- The main panel of a lift-up flap that is also a writing surface.
- Datum: the flap's top face and back edge. The flap is 10 mm thick.
- Ends: a hardwood member 34 mm wide at each end, its inner edge 153.3 mm from the flap's middle. Each has a groove 3.4 mm wide and 10.5 mm deep, centred 5 mm below the top.
- Front: a hardwood edge strip starts 149 mm from the back.
- Top: 0.5 mm leather over the whole board, its underside 0.7 mm below the flap's top. Under it, along the back, 0.5 mm cloth reaches up to 25 mm in and acts as the hinge.
- Support: ledges under the end members only, 364 mm apart.
- Load: 100 N in the middle.
- Room humidity 35 to 75%; the underside shows.
- 120 a year.

A solid board would swell and shrink between end members that hold it across the grain, so this is plywood, faced with mahogany because the underside shows.

It measures 149 x 306.6 mm between its joints and is 9.3 mm thick, which puts the leather 0.2 mm below the hardwood round it and protects its edges. A step 25 mm wide and another 0.5 mm deep takes the cloth, so no ridge shows through the leather.

Tongues 10 mm long and 3.2 mm thick enter the end members with 0.2 mm to spare for glue. They are the weakest section. Each ledge carries 50 N, 28.7 mm away, so the tongue sees 1,435 N·mm / 254 mm³ = 5.6 MPa, which is low for plywood. Tongues and step are routed from the two faces.

CAD program (FreeCAD, mm):

```python
"""Base flap board."""

import FreeCAD as App
import Part
from FreeCAD import Vector

BASE, LID = -1, 1
LENGTH = 400
GAP = 0.6
WALL = 12
IN_Y = LENGTH / 2 - WALL
FLAP_T = 10
FLAP_L = {BASE: 169, LID: 225}
CLEAT, LIPPING, TONGUE_L, TONGUE_T, FLAP_PLAY = 34, 20, 10, 3.2, 0.7
BOARD_Y = IN_Y - FLAP_PLAY - CLEAT
LEATHER = 0.5
CALICO = 0.5
CALICO_LAP = 25
CREASE_R = 0.5  # inside the leather, where it folds over the joint of the shut box
LEATHER_SEAT = CREASE_R + LEATHER - GAP / 2
CLOTH_SEAT = LEATHER_SEAT + CALICO


def tongued(width, top):
    """A flap member with a tongue at each end."""
    tongue_y = BOARD_Y + TONGUE_L
    tongue = Part.makeBox(
        width, 2 * tongue_y, TONGUE_T, Vector(0, -tongue_y, -(FLAP_T + TONGUE_T) / 2)
    )
    board = Part.makeBox(width, 2 * BOARD_Y, top + FLAP_T, Vector(0, -BOARD_Y, -FLAP_T))
    return board.fuse(tongue).removeSplitter()


half = BASE

calico_seat = Part.makeBox(
    CALICO_LAP, LENGTH, CLOTH_SEAT, Vector(0, -LENGTH / 2, -CLOTH_SEAT)
)

result = tongued(FLAP_L[half] - LIPPING, -LEATHER_SEAT).cut(calico_seat)
Part.show(result)
```
